This part closes the inner end of a drone's left foam wing and meets the body at the joint face, x = 0, with x outboard, y aft of the leading edge and z up from the chord plane; the section there has 292 mm chord, 4% camber and a 3.2 mm trailing edge, whose wedge brings the nominal 38 mm thickness to 39 mm. Spars of 14 mm at y = 85 and 12 mm at y = 170, both at z = 10, end in it, a connector 36 × 10 mm passes at y = 127, z = 10, with its 51 mm wide flange seated at x = 6 and screwed at y = 104.5 and 149.5, and a sprung latch 17 mm wide is screwed down at x = 9, y = 85.5 and 94.5, on a seat at z = 31.2. A finger lifts the latch with 5 N, 34 mm inboard of its screws; 200 are made a year.

Foam can't hold screws or stand the rubbing of a joint that is opened every day, so the wing gets a hard end. Sintered PA12 forms the plate and both screw seats together.

The plate is 3 mm thick and has the wing's own outline. Bores of 14.2 and 12.2 mm leave a 0.1 mm bond line round the spars.

Round the connector the plate is thickened to 6 mm, which brings its flange to the right depth and gives the screws more thread. The latch sits on a block 8 mm deep that reaches 13 mm outboard. The latch turns about its outer end, 4 mm beyond the screws, so 5 N at the lip becomes 5 × 38 / 4 = 48 N on the two screws; the deep block gives their threads material to bite.

Ahead of and behind the spars there is little load. Two windows there save weight and leave a rim of 4.5 mm, measured along z; square to the outline it thins to 4.0 mm at the front window's upper front corner.

The model, in build123d:

```python
"""Left root plate. Here x counts from the aircraft's middle, so the joint face lies at x = 111."""

import math
from functools import cache
from build123d import *

WING = [(114, 0, 292, 38, 0), (560, 0, 292, 38, 0), (660, 1, 292, 38, 0), (760, 6, 288, 36, 0), (850, 15, 275, 33, 0),
        (920, 26, 263, 29, 0), (980, 42, 255, 25, 1), (1025, 65, 250, 20, 3), (1055, 94, 247, 15, 5),
        (1072, 126, 246, 11, 6), (1080, 170, 245, 6, 6)]
CAMBER = 0.04  # NACA four-digit section
TRAILING_EDGE = 3.2
ROOT_RIB = (91, 111)
GLUE = 0.1  # bond line
ROOT_X, SPAR_Z = WING[0][0], 10
MAIN_Y = 85
MAIN_D = 14
REAR_Y = 170
REAR_D = 12
SPARS = [(MAIN_Y, MAIN_D), (REAR_Y, REAR_D)]
CHANNEL_Y, CHANNEL_W, CHANNEL_H = 127, 54, 14  # wire channel
LATCH_Y = 90
LATCH_W = 17
LATCH_Z = 31.2
LATCH_SCREW_X = 120
LATCH_SCREWS = [(LATCH_SCREW_X, LATCH_Y + k * 4.5) for k in (1, -1)]
CUT = Mode.SUBTRACT


def about(middle, size):
    return middle - size / 2, middle + size / 2


def block(x, y, z, mode=Mode.ADD, r=0, along="z", draft=0):
    """A pad or pocket. Each size is (from, to) or a centred width; it is extruded along one axis, with corners of radius r."""
    x, y, z = (v if isinstance(v, tuple) else about(0, v) for v in (x, y, z))
    plane, u, v, w = {"x": (Plane.YZ, y, z, x), "y": (Plane.ZX, z, x, y), "z": (Plane.XY, x, y, z)}[along]
    with BuildSketch(plane.offset(w[0])) as outline:
        with Locations((sum(u) / 2, sum(v) / 2)):
            size = abs(u[1] - u[0]), abs(v[1] - v[0])
            RectangleRounded(*size, r) if r else Rectangle(*size)
    extrude(outline.sketch, w[1] - w[0], taper=draft, mode=mode)


def rounds(places, d, span, mode=Mode.ADD, along="z"):
    """Round bosses or holes. Places are (x, y) along z, (y, z) along x and (x, z) along y."""
    plane, way = {"x": (Plane.YZ, 1), "y": (Plane.XZ, -1), "z": (Plane.XY, 1)}[along]
    with BuildSketch(plane.offset(way * span[0])) as circles:
        with Locations(*places):
            Circle(d / 2)
    extrude(circles.sketch, way * (span[1] - span[0]), mode=mode)


def ordinate(s, chord, thickness, camber, side, edge=TRAILING_EDGE):
    """Height of an aerofoil's upper (1) or lower (-1) face at the share s of its chord."""
    mean = camber * chord * (s * (0.8 - s) / 0.16 if s < 0.4 else (1 - s) * (s + 0.2) / 0.36)
    half = 5 * thickness * (0.2969 * math.sqrt(s) - 0.126 * s - 0.3516 * s ** 2 + 0.2843 * s ** 3 - 0.1036 * s ** 4)
    return mean + side * (half + edge * s / 2)


def aerofoil(x, lead, trail, thickness, rise, camber=0.0, edge=TRAILING_EDGE):
    chord = trail - lead
    shares = [(1 - math.cos(k * math.pi / 20), -1 if k > 0 else 1) for k in range(-10, 11)]
    points = [Vector(x, lead + s * chord, rise + ordinate(s, chord, thickness, camber, side, edge)) for s, side in shares]
    return Face(Wire([Edge.make_spline(points, parameters=list(range(21))), Edge.make_line(points[-1], points[0])]))


def root_height(y, side=1):
    _, _, chord, thickness, _ = WING[0]
    return ordinate(y / chord, chord, thickness, CAMBER, side)


def root_section(x, grow=0.0):
    _, lead, trail, thickness, _ = WING[0]
    return aerofoil(x, lead - grow, trail, thickness + 2 * grow, 0, CAMBER)


def rib_window(y, x, rim):
    """A lightening window between two stations of the root section."""
    ys = [y[0] + (y[1] - y[0]) * k / 2 for k in range(3)]
    with BuildSketch(Plane.YZ.offset(x[0])) as window:
        with BuildLine():
            upper = ThreePointArc(*[(v, root_height(v) - rim) for v in ys])
            Polyline(upper @ 1, (y[1], root_height(y[1], -1) + rim), (y[0], root_height(y[0], -1) + rim), upper @ 0)
        make_face()
    extrude(window.sketch, x[1] - x[0], dir=(1, 0, 0), mode=CUT)


PLUG_SEAT_X = ROOT_X + 3
PLUG_SCREWS = [(y, SPAR_Z) for y in about(CHANNEL_Y, 45)]


@cache
def make_left_root_plate():
    x = (ROOT_RIB[1], ROOT_X)
    with BuildPart() as plate:
        extrude(root_section(x[0]), x[1] - x[0], dir=(1, 0, 0))
        block((x[0], PLUG_SEAT_X), about(CHANNEL_Y, CHANNEL_W - 2), about(SPAR_Z, CHANNEL_H - 1))
        block((x[0], LATCH_SCREW_X + 4), about(LATCH_Y, LATCH_W), (LATCH_Z - 8, LATCH_Z))
        for y in ((16, 71), (183, 244)):
            rib_window(y, x, 4.5)
        for y, d in SPARS:
            rounds([(y, SPAR_Z)], d + 2 * GLUE, x, CUT, "x")
        block((x[0], PLUG_SEAT_X), about(CHANNEL_Y, 36.4), about(SPAR_Z, 10.4), CUT)
        rounds(PLUG_SCREWS, 1.7, (x[0], PLUG_SEAT_X), CUT, "x")
        rounds(LATCH_SCREWS, 1.7, (LATCH_Z - 8, LATCH_Z), CUT)
    return plate.part


result = make_left_root_plate()
```
